Three push keys and a lamp window in the side of a small controller, one set each for 3,000 controllers a year. The wall is 2 mm thick. Measure depth from its inner face, x along it, and height from the keys' middle line.

The openings are 7.5 mm high: 8.1, 9.9 and 8.1 mm wide at x = -20.5, -9.65 and 1.2, the outer two with a half-round outer end. A 2.3 mm hole at x = 14 shows a lamp.

Behind each key a switch plunger ends 1.45 mm from the wall. The circuit board, lowered in last, has its edge 1.7 mm from the wall up to x = 6.5 and 1.0 mm beyond, at heights 1.9 to 3.5. Floor ribs stand 1.8 mm from the wall at x = -25.2, -15.5 and -3.8, up to height -2.5. A corner boss limits the room at x = -26.2. Fingers press it; no tools or glue in assembly.

One silicone mat can be keys, springs and window at once. It is pressed in a two-plate mould.

The keys are 0.25 smaller all round than their openings and 2.3 high, so they stand 0.3 proud of the wall. They join a web only 0.6 thick. A nub of 2 x 0.8 behind each key brings the depth to 1.4, just short of the plunger, so no switch is held down.

Three posts, 1 wide and 2 deep, stand beside the keys in line with the ribs. Board edge and ribs squeeze them by 0.2 to 0.3 mm against the wall, which holds the mat. The web between the posts bends under a finger and brings the key back. A fourth post, 1.2 deep, does the same near the lamp.

The posts' tops slope over 1.2 mm, so that the board slides past them. A 1.8 mm stud stands in the lamp's hole.

CAD program (build123d, mm):

```python
"""Keypad. z = 0 lies on the inside of the wall; the keys stand out toward +z, and a nub behind each presses its switch. The web between the clamped posts returns them."""

from build123d import *

WALL = 2
KEY_XS = (-20.5, -9.65, 1.2)
KEY_WS = (7.6, 9.4, 7.6)
KEY_H = 7
KEY_PROUD = 0.3
KEY_PLAY, LINK_LAMP_X, LINK_LAMP_D = 0.25, 14, 1.8
KEY_WEB, KEY_RIM, KEY_NUB = 0.6, 1, (2, 0.8)
KEY_POST_XS, KEY_POST_W, KEY_POST_T, KEY_POST_LEAD, LAMP_POST = (-25.2, -15.5, -3.8), 1, 2, 1.2, (7.5, 1.2)  # the board's edge clamps these posts to the wall
HIGH = (Align.CENTER, Align.CENTER, Align.MAX)


def key_outlines(play):
    """Left, edit and right key and the link lamp, about the keys' middle line; the outer keys end in a half round."""
    with BuildSketch() as keys:
        for x, width, way in zip(KEY_XS, KEY_WS, (-1, 0, 1)):
            with BuildSketch(mode=Mode.PRIVATE) as key:
                RectangleRounded(width + 2 * play, KEY_H + 2 * play, 0.4 + play)
                if way:
                    with Locations((way * width, 0)):
                        Rectangle(width + KEY_H, 2 * KEY_H, mode=Mode.SUBTRACT)
                    with Locations((way * (width - KEY_H) / 2, 0)):
                        Circle(KEY_H / 2 + play)
            with Locations((x, 0)):
                add(key.sketch)
        with Locations((LINK_LAMP_X, 0)):
            Circle(LINK_LAMP_D / 2 + play)
    return keys.sketch


left, right = KEY_POST_XS[0] - KEY_POST_W / 2, LINK_LAMP_X + LINK_LAMP_D / 2 + KEY_RIM
bottom, top = -KEY_H / 2, KEY_H / 2 + KEY_PLAY + KEY_RIM
with BuildPart() as keypad:
    with BuildSketch():
        with Locations(((left + right) / 2, (bottom + top) / 2)):
            Rectangle(right - left, top - bottom)
        fillet(vertices().group_by(Axis.X)[-1], 1)
    extrude(amount=-KEY_WEB)
    for x, thick in [*[(x, KEY_POST_T) for x in KEY_POST_XS], LAMP_POST]:
        with BuildSketch(Plane.YZ.offset(x)):
            Polygon((bottom, -thick), (top - KEY_POST_LEAD, -thick), (top, -KEY_WEB), (bottom, -KEY_WEB), align=None)
        extrude(amount=KEY_POST_W / 2, both=True)
    with Locations(*[(x, 0, -KEY_WEB) for x in KEY_XS]):
        Cylinder(KEY_NUB[0] / 2, KEY_NUB[1], align=HIGH)
    extrude(key_outlines(0), amount=WALL + KEY_PROUD, dir=(0, 0, 1))

result = keypad.part
```
